Design the closed upper end of a gas-charged damper tube, which also joins the tube to its mounting eye. Take the tube's end face as zero, up positive. The tube there is 35.5 mm outside and 32 mm in the bore, with a 0.5 mm chamfer for a gas-tight seam. The eye is a steel ring, 26 mm in diameter and 25 mm wide, lying across the axis with its centre at 26.5 mm.

Nitrogen at 20 bar, rising to about 30 in the worst bump, enters through this part and is shut in by an ISO 7380 M4 x 6 screw on a 7 mm bonded seal, 1 mm thick. A charging head must reach the screw past the eye. The more gas room the part gives, the better. It passes 12 kN of push and about 15 kN of pull between eye and tube, in road salt. The yearly need is 60,000.

At 60,000 a year a solid of revolution without undercuts is best cold headed, so the cap is C10C, which also welds well. Only the saddle and the charging port are cut afterwards.

A spigot, 31.8 mm across and 4 mm long, centres the cap in the bore and backs the weld. It is hollowed to 22 mm over a depth of 8 mm, which adds 3 ml of gas room and leaves a 5 mm crown.

The dome's edge has a 7 mm radius. A slightly tapered foot, about 21 mm across, rises from it through a 2 mm blend, and a 26 mm saddle cut 4 mm into its top locates the eye for welding. At 15 kN of pull the foot sees about 43 MPa.

The port leans out by 40 degrees to clear the eye. An 8 mm spot face gives the bonded seal a flat seat, and the hole breaks into the hollow. A row of 54 knurled marks runs along the seam. The cap is chromed with the tube.

CAD program (CadQuery, mm):

```python
"""Dome cap."""

import cadquery as cq

CENTRES = 310
EYE_D = 26
CAP_D, CAP_H, CAP_R = 35.5, 9, 7
FOOT_D, FOOT_TOP, FOOT_H, FOOT_RISE, FOOT_BLEND = 21.5, 20.5, 4.5, 4, 2  # the eye lies in a saddle; the weld's fillet round it is left off
STITCHES, STITCH_W, STITCH_L, STITCH_DEPTH = 54, 1, 2, 0.3  # the row of marks along the cap's seam is knurled
PLUG_D, PLUG_L, HOLLOW_D, HOLLOW_TOP = 31.8, 4, 22, 4  # the cap's spigot centres it in the tube and backs the weld
GAS_TILT, GAS_SPOT, GAS_SINK, GAS_HOLE_L = 40, 8, 1.4, 10  # charging port on the far side, for 20 bar of nitrogen
GAS_D = 4
EAR_W = 30
EDGE = 0.4  # broken edges
BOLT_Z = EAR_W / 2
EYE_Z = BOLT_Z + CENTRES
CAP_Z = EYE_Z - EYE_D / 2 - FOOT_H - CAP_H
GAS_PORT = cq.Plane(cq.Location((0, CAP_D / 2 - CAP_R, CAP_H - CAP_R), (1, 0, 0), -GAS_TILT))


def disc(d, z0, z1):
    """A round boss or bore on the axis of the piece being built."""
    return cq.Workplane("XY", origin=(0, 0, z0)).circle(d / 2).extrude(z1 - z0)


def cap_blank():
    """As headed. Its shoulder, z = 0, stands on the tube."""
    foot = cq.Solid.makeCone(FOOT_D / 2, FOOT_TOP / 2, FOOT_H + FOOT_RISE, pnt=cq.Vector(0, 0, CAP_H))
    plug = disc(PLUG_D, -PLUG_L, 0).faces("<Z").edges().chamfer(EDGE)
    return (
        disc(CAP_D, 0, CAP_H)
        .faces(">Z").edges().fillet(CAP_R)
        .union(cq.Workplane(obj=foot))
        .edges(cq.selectors.NearestToPointSelector((0, 0, CAP_H))).fillet(FOOT_BLEND)
        .union(plug)
        .cut(disc(HOLLOW_D, -PLUG_L, HOLLOW_TOP))
    )


stitches = (
    cq.Workplane("XY")
    .polarArray(CAP_D / 2, 0, 360, STITCHES)
    .rect(2 * STITCH_DEPTH, STITCH_W)
    .extrude(STITCH_L)
)
eye = (
    cq.Workplane("YZ", origin=(0, 0, EYE_Z - CAP_Z))
    .circle(EYE_D / 2)
    .extrude(CAP_D / 2, both=True)
)
gas_spot = cq.Workplane(GAS_PORT).workplane(offset=CAP_R - GAS_SINK).circle(GAS_SPOT / 2).extrude(CAP_R)
gas_hole = cq.Workplane(GAS_PORT).workplane(offset=CAP_R - GAS_SINK).circle(GAS_D / 2).extrude(-GAS_HOLE_L)

result = cap_blank().cut(stitches).cut(eye).cut(gas_spot).cut(gas_hole)
```
